The electrics of a factory tug live in a steel cabinet on its deck. This part forms the front and both sides, which people brush past all day.

Datum: deck top, at the middle of the cabinet's front face.
- The cabinet is 560 mm wide and 700 mm deep outside. A flat back panel and a floor are welded in between the sides.
- A roof sheet lies on the upper edge. Its underside is 354 mm up at the front, rises at 17.5° to 498 mm and runs level from 457 mm back.
- The front holds a door of 481 × 285 mm, centred 182 mm up, with 3 mm of gap all round. Its frame, 491 × 295 mm outside, is welded flat behind the opening.
- It carries the roof, the door and a hand leaning on it.
- Painted afterwards; 120 a year.

Three faces from one blank leave no weld on the two corners that people see and touch. The sheet is 2 mm DC01, which rolls cleanly and takes paint well. Laid flat it is about 1,930 mm long: 500 of front, 670 for each side and 46 for each corner.

The front corners are rolled to a 30 mm radius. The door frame needs 491 mm of flat front and gets 500. Beyond about 34 mm the curve would run under the frame and spoil its weld.

The laser cuts the sloping upper edge and the 487 × 291 mm door opening before rolling, so the roof and frame find their places from cut edges. The frame also stiffens the front, where only 36.5 mm of sheet is left beside the opening. Edges are broken by 0.3 mm for the hands that meet them.

The part in CadQuery (millimetres):

```python
"""Cabinet wall. y runs to the rear and z up from the ground; the brief's datum lies at (0, 5, 330)."""

from math import radians, tan
import cadquery as cq

DECK_Z = 330
CAB_X = 280
CAB_FRONT = 5
CAB_REAR = 705
CAB_R = 30
CAB_T = 2
ROOF_Z, BROW_Z, SLOPE = 830, 686, 17.5
RIDGE_Y = CAB_FRONT + (ROOF_Z - BROW_Z) / tan(radians(SLOPE))
DOOR_W = 481
DOOR_GAP = 3
FRONT_DOOR_H = 285
FRONT_DOOR_Z = 512
EDGE_BREAK = 0.3  # large blanks are brushed, and the break is drawn where a hand meets them; small ones are tumbled


def break_edges(part, t, size):
    """Chamfers the cut edges of a sheet t thick on both faces, but for round holes."""
    skin = [
        e
        for f in part.faces().vals()
        if 2 * f.Area() > t * sum(e.Length() for e in f.Edges())
        for e in f.Edges()
    ]
    cut_edges = [e for e in skin if sum(e.isSame(o) for o in skin) == 1 and not e.IsClosed()]
    return part.newObject(cut_edges).chamfer(size)


def under_roof(depth):
    """All that lies so deep under the roof and the slope."""
    ridge = (RIDGE_Y + depth * tan(radians(SLOPE / 2)), ROOF_Z - depth)
    start = (0, ridge[1] - ridge[0] * tan(radians(SLOPE)))
    return (
        cq.Workplane("YZ")
        .polyline([(0, DECK_Z), (CAB_REAR, DECK_Z), (CAB_REAR, ridge[1]), ridge, start])
        .close()
        .extrude(2 * CAB_X, both=True)
        .edges(cq.selectors.NearestToPointSelector((0, *ridge)))
        .fillet(2 * CAB_T - depth)
    )


form = (
    cq.Workplane("XY", origin=(0, CAB_FRONT, DECK_Z))
    .box(2 * CAB_X, CAB_REAR - CAB_FRONT, ROOF_Z - DECK_Z, centered=(True, False, False))
    .edges("|Z and <Y")
    .fillet(CAB_R)
    .intersect(under_roof(CAB_T))
)

# front, sides and the round corners between them
skins = form.faces().filter(lambda f: abs(f.normalAt().z) < 0.01 and f.normalAt().y < 0.5).vals()
first, *others = [face.thicken(-CAB_T) for face in skins]
wall = cq.Workplane(obj=first)
for sheet in others:
    wall = wall.union(cq.Workplane(obj=sheet))

front_door = cq.Workplane("XY", origin=(0, CAB_FRONT, FRONT_DOOR_Z)).box(
    DOOR_W + 2 * DOOR_GAP, 3 * CAB_T, FRONT_DOOR_H + 2 * DOOR_GAP
)
wall = wall.cut(front_door)

result = break_edges(wall, CAB_T, EDGE_BREAK)
```
